A battery sits behind a screwed cover on a robot's connector panel, in a hall full of cardboard dust. The joint between cover and panel needs a seal.

Datum: middle of the panel's opening.
- Opening: 84 × 114 mm, corner radius 6.
- Cover: flat 2 mm sheet, 124 mm wide, reaching 84 mm below the datum and 90 mm above it; lower corners of radius 6, upper ones of radius 54.
- Four M4 screws at x ±54, y +36 and −68. Their threads go right through the 4 mm panel, and the screws are set with a threadlocker that also seals them. Each carries a spacer ring, 7 mm across and 2 mm high, which sets the gap between cover and panel.
- Dust and splashes to IP54.
- The cover comes off for each battery change, and the seal must work again afterwards. The spacer rings should not drop out meanwhile.
- 300 a year.

The gap is fixed at 2 mm, so I take 3 mm foam: the screws squeeze it by a third and then stop hard on the rings. Foam that soft can't bend a 2 mm cover between screws 108 mm apart as a solid rubber sheet might.

The outline follows the cover and the window follows the opening, which leaves a band at least 16 mm wide. At the screws, 8.6 mm of unbroken foam remains between hole and window, so the seal runs inside them and shuts the way from the holes to the opening. It can't shut the threads, which lead through the panel: the threadlocker seals those, and must be put on afresh at each battery change.

The four holes are 6.7 mm for 7 mm rings. The foam grips the rings, and they stay in place when the cover is off. It is a flat shape with no fine detail, die-cut from sheet in one stroke.

The part in FreeCAD (millimetres):

```python
"""Cover gasket."""

import FreeCAD as App
import Part
from FreeCAD import Vector
from math import sqrt


def corners_of(w, h):
    return [(w / 2, h / 2), (-w / 2, h / 2), (-w / 2, -h / 2), (w / 2, -h / 2)]


def outline(corners):
    """A face through right-angled corners (x, y, radius)."""
    edges, ends = [], []
    for before, here, after in zip([corners[-1], *corners], corners, [*corners[1:], corners[0]]):
        p, r = Vector(here[0], here[1], 0), here[2]
        a = (Vector(before[0], before[1], 0) - p).normalize()
        b = (Vector(after[0], after[1], 0) - p).normalize()
        middle = p + (a + b) * (r - r / sqrt(2))
        ends.append((p + a * r, middle, p + b * r))
    for here, after in zip(ends, [*ends[1:], ends[0]]):
        edges.append(Part.Arc(*here).toShape())
        edges.append(Part.LineSegment(here[2], after[0]).toShape())
    return Part.Face(Part.Wire(edges))


def rounded(points, r):
    return [(x, y, r) for x, y in points]


def moved(points, dx, dy):
    return [(x + dx, y + dy) for x, y in points]


GASKET_FREE = 3
SPACER_D = {4: 7, 6: 10}
COVER_SCREWS = moved(corners_of(108, 104), 0, -16)
BOARD = (70, 100)
BATTERY_WINDOW = rounded(corners_of(BOARD[0] + 14, BOARD[1] + 14), 6)
BATTERY_COVER = [(-62, -84, 6), (62, -84, 6), (62, 90, 54), (-62, 90, 54)]

thickness = Vector(0, 0, GASKET_FREE)
gasket = outline(BATTERY_COVER).extrude(thickness)
window = outline(BATTERY_WINDOW).extrude(thickness)
holes = [
    Part.makeCylinder((SPACER_D[4] - 0.3) / 2, GASKET_FREE, Vector(x, y, 0))
    for x, y in COVER_SCREWS
]

result = gasket.cut([window, *holes])
Part.show(result)
```
